- Holds a disc magnet under a servo's output shaft, so that a chip below can read the shaft's angle.
- Datum: the shaft's lower end; sizes in mm.
- Shaft end: steel, Ø1.43, with a flat 0.55 from the axis that runs 1.4 upward. A fixed bush face lies 1.6 above the datum and mustn't be rubbed.
- Magnet: Ø5 × 1.5, magnetised across its diameter.
- Sensor face: 2.4 below the datum. It needs the magnet 0.5 to 2 away, centred, and at a constant angle to the shaft.
- Load: only the magnet's inertia, at up to 84 rpm, with frequent reversals.
- Fitted from below by hand, in view. 6,000 a year.

Nothing here carries load, but the magnet mustn't slip or disturb its own field. Acetal is non-magnetic and springy enough for push fits without glue. It is turned from bar, and the D-shaped hole is broached.

The holder is 3 long. Its top ends 0.2 under the bush face. The magnet lies flush with the bottom, 1.6 below the shaft's end, which puts it 0.8 from the sensor and 0.1 clear of the steel. Nothing stops the holder exactly there: the cone in its hole would let the step at the end of the flat in by 0.135, so a hard push ends 0.1 further up, with the magnet against the steel. That still leaves 0.1 under the bush face, or 0.05 when the shaft rises in its end play, and 0.9 to the sensor.

The magnet's pocket is 4.9 across, a grip of 0.1, and the Ø6.2 outside leaves a 0.65 wall that can stretch. The shaft hole is 1.4 with its flat at 0.535, so it grips the steel by 0.03 across the round. The flat fixes the angle. A cone at the top of the hole and a chamfer at the pocket guide both parts in.

The part in FreeCAD (millimetres):

```python
"""Magnet holder. Pushed onto the shaft's end until its top is level with the end of the flat.

z = 0 is the holder's lower face, 1.6 below the shaft's end, and z points up the shaft.
MAGNET_Z and STEM_Z are heights above the servo's bottom face.
"""

import FreeCAD as App
import Part
from FreeCAD import Vector

LEAD_IN = 0.15
MAGNET_D, MAGNET_T, MAGNET_Z = 5, 1.5, 10.8  # 0.8 over the sensor, which asks 0.5 to 2
STEM_Z, STEM_FLAT, FLAT_L = 12.4, 0.55, 1.4
HOLDER_D, HOLDER_BORE, HOLDER_GRIP, MAGNET_GRIP = 6.2, 1.4, 0.03, 0.1  # push fits in acetal
HOLDER_L = STEM_Z + FLAT_L - MAGNET_Z


def d_hole():
    bore = Part.makeCylinder(HOLDER_BORE / 2, HOLDER_L)
    flat = Part.makeBox(1, 2, HOLDER_L, Vector(STEM_FLAT - HOLDER_GRIP / 2, -1, 0))
    return bore.cut(flat)


def rim(shape, d, z):
    """The round edge of that diameter at that height."""
    return [
        e for e in shape.Edges
        if isinstance(e.Curve, Part.Circle)
        and abs(e.Curve.Radius - d / 2) < 1e-4
        and abs(e.Curve.Center.z - z) < 1e-4
    ]


holder = Part.makeCylinder(HOLDER_D / 2, HOLDER_L)
holder = holder.cut(Part.makeCylinder((MAGNET_D - MAGNET_GRIP) / 2, MAGNET_T))
holder = holder.makeChamfer(LEAD_IN, rim(holder, MAGNET_D - MAGNET_GRIP, 0))
holder = holder.cut(d_hole())
sink_r = HOLDER_BORE / 2 + LEAD_IN
holder = holder.cut(Part.makeCone(0, sink_r, sink_r, Vector(0, 0, HOLDER_L - sink_r)))

result = holder
Part.show(result)
```
